A robot gripper's two nylon fingers may let an oily 750 g part slip, so each needs a gripping face; that makes 400 a year. The finger offers a flat face 24.4 mm wide and 30 mm long, whose two tip corners are cut off by 5 mm and rounded to 2 mm. Each finger presses with 28 to 40 N. At the end of its travel the drive leaves 1.5 mm between the two bare faces, and the gripping faces must meet before that. They wear and should be cheap to replace; use is indoors, on dry or slightly oily parts.

Two faces share 7.4 N of weight, so at 28 N each needs a friction coefficient of only 3.7 / 28 = 0.13. Dry rubber gives several times that, and NBR puts up with oil. But a film of oil can bring smooth rubber down to 0.1 to 0.2, so the hold on an oily part is not yet sure: try one of 750 g at 28 N before the gripper is trusted with it. If it slips, the smooth face must change: grooves both ways, cut half through the sheet, let the oil out from under the part; then try it again.

The part is a flat piece of 1 mm sheet. Two of them fill 2 mm, more than the 1.5 mm that the drive leaves, so they close on each other until each has worn by 0.25 mm; then they are due for replacement. A thicker pad would take opening from the jaws and shear more under a heavy part.

The outline is the finger's own face, with the same cut corners. It uses all the area, about 700 mm², and leaves no edge beyond the finger to catch and peel. At 40 N the pressure is 0.06 MPa. A laser cuts it without a die, and it is glued on, so a worn one can be scraped off and replaced.

CAD program (CadQuery, mm):

```python
"""Pad."""

import cadquery as cq

FINGER_EDGE = 1
BLADE_H = 24.4
BLADE_FROM = 148
BLADE_TO = 178
BLADE_CHAMFER = 5
PAD_T = 1

result = (
    cq.Workplane("XY", origin=(0, BLADE_FROM, 0))
    .box(BLADE_H, BLADE_TO - BLADE_FROM, PAD_T, centered=(True, False, False))
    .edges("|Z and >Y")
    .chamfer(BLADE_CHAMFER)
    .edges("|Z and (not <Y)")
    .fillet(2 * FINGER_EDGE)
)
```
